Under the hub of a rescue multirotor hangs a deck that carries the landing gear, camera gimbal and power board. It's yours. Datum: its centre, with the landing gear's cross tube along y.

- **Up to the hub:** M3 posts, 12 mm long, 72 mm out along ±x and ±y, each pair 14.5 mm either side of the line.
- **Down to the landing gear:** M3 screws at x = ±14.5, y = ±26 and ±41.
- **Power board above:** M3 screws at (±30, ±13).
- **Harness:** passes at (−24, 0) in a grommet that wants an 8 mm hole.
- **Plugs:** eight, each 24 × 16 mm, lie above the deck at radius 76, at 22.5° and every 45° from there. Fingers must reach them from below.

Worst load: 221 N upward at one foot, 257 mm out along y. Salt spray. 100 a year.

Landing decides this plate. The foot's moment is 221 × 257 mm = 57 N m, and the two outer hub posts on that side take about 435 N between them. The sheet bends over the 31 mm from the last landing gear screw to those posts. Over some 80 mm of width, 2 mm sheet sees 435 × 31 / (80 × 2² / 6) = 250 MPa.

Carbon-epoxy at 600 MPa carries that, though the margin should be proved by a load test. It is routed from flat sheet, with all holes drilled in the same clamping.

The outline has eight lobes reaching 108 mm. Between them, notches run in to a radius of 70 mm, so that a finger and thumb get at each plug. They stop there to keep the loaded middle whole, and leave 4 mm of sheet beside the post screws. The rim's corners have 5 mm radii, inside and out.

The part in build123d (millimetres):

```python
"""Deck plate."""

import math
from build123d import *

PLATE_T = 2
M3_CLEAR = 3.2
WIRE_HOLE = 8
CLAMP_BOLT = 14.5
ARMS = 8
ARM_STEP = 360 / ARMS
HUB_CLAMPS = (72, 105)
DECK_R = 108
DECK_LOBE = 20
DECK_NOTCH = (70, 7)  # opens each bay, so that fingers reach the plug in it
HARNESS_X = -24
POWER_BOARD_HOLES = (60, 26)
SADDLE_CLAMPS = (-41, -26, 26, 41)
Z = Vector(0, 0, 1)


def polar(r, angle, across=0):
    """The point r along a ray at that angle, and across to its left."""
    c, s = math.cos(math.radians(angle)), math.sin(math.radians(angle))
    return r * c - across * s, r * s + across * c


def bolts_across(*ys, x=0):
    """The two screws of each clamp on a tube that runs along y."""
    return [(x + s * CLAMP_BOLT, y) for y in ys for s in (-1, 1)]


DECK_BOLTS = [polar(HUB_CLAMPS[0], ARM_STEP * k, s * CLAMP_BOLT) for k in range(0, ARMS, 2) for s in (-1, 1)]
POWER_BOARD_BOLTS = [(sx * POWER_BOARD_HOLES[0] / 2, sy * POWER_BOARD_HOLES[1] / 2) for sx in (-1, 1) for sy in (-1, 1)]


def outline(points, radius):
    """A polygon with round corners."""
    with BuildSketch() as shape:
        with BuildLine():
            FilletPolyline(*points, radius=radius, close=True)
        make_face()
    face = shape.face()
    return face if face.normal_at().Z > 0 else -face


corners = [polar(r, ARM_STEP * (k + step), s * half) for k in range(ARMS) for step, (r, half) in ((0, (DECK_R, DECK_LOBE)), (0.5, DECK_NOTCH)) for s in (-1, 1)]
with BuildPart() as plate:
    extrude(outline(corners, 5), PLATE_T, dir=Z)
    with Locations(DECK_BOLTS + POWER_BOARD_BOLTS + bolts_across(*SADDLE_CLAMPS)):
        Hole(M3_CLEAR / 2)
    with Locations((HARNESS_X, 0)):
        Hole(WIRE_HOLE / 2)

result = plate.part
```
